In each wheel hub of a patrol robot, this part keeps the outer ring of a 20 × 42 × 12 mm ball bearing in its bore. The bearing lies flush with the carrier's outer face, which is 56 mm wide and 90 mm high and has M5 threads 36 mm above and below the axle's centre. A 26 mm shaft shoulder turns through the part. A rubber lip seal on that shoulder runs against the part's outer face at about 35 mm diameter, in road spray, and a wheel flange turns 9 mm out from the carrier's face. Skidding turns pull the bearing outward with 240 N. Yearly need: 120.

Two jobs meet in one flat plate: holding the ring and giving a wet rubber lip a face to run on. Bright 304 stainless sheet does both without a coating that the lip would wear through, and a laser cuts the whole shape.

The bore is 28 mm, which clears the turning shoulder by 1 mm all round and leaves the plate over the bearing's outer ring and under the lip.

At 3 mm thick, the plate leaves the seal 6 mm before the flange. Taken as a beam between the screws, it sees 240 N × 72 mm / 4 over the 28 mm of width left beside the bore: about 103 MPa, half of the steel's yield.

It is 56 mm wide in the middle and tapers to the two 5.5 mm screw holes. At 88 mm high it stays within the carrier's outline.

The part in OpenSCAD (millimetres):

```openscad
// Bearing retainer.

$fn = 96;

CLEAR = 5.5;  // M5, ISO 273, medium
SIDES = [-1, 1];
RETAINER_T = 3;
RETAINER_BORE = 28;
RETAINER_SCREW_Z = 36;

// A whole outline from the half that has positive first coordinates.
function mirrored(half) = concat(
    half,
    [for (i = [len(half) - 1 : -1 : 0]) if (half[i][0] != 0) [-half[i][0], half[i][1]]]
);

module outline(points, radius) {
    offset(r = radius)
        offset(delta = -radius)
            polygon(points);
}

module retainer() {
    linear_extrude(height = RETAINER_T)
        difference() {
            outline(mirrored([[9, -44], [28, -14], [28, 14], [9, 44]]), 6);
            circle(d = RETAINER_BORE);
            for (s = SIDES)
                translate([0, s * RETAINER_SCREW_Z])
                    circle(d = CLEAR);
        }
}

retainer();
```
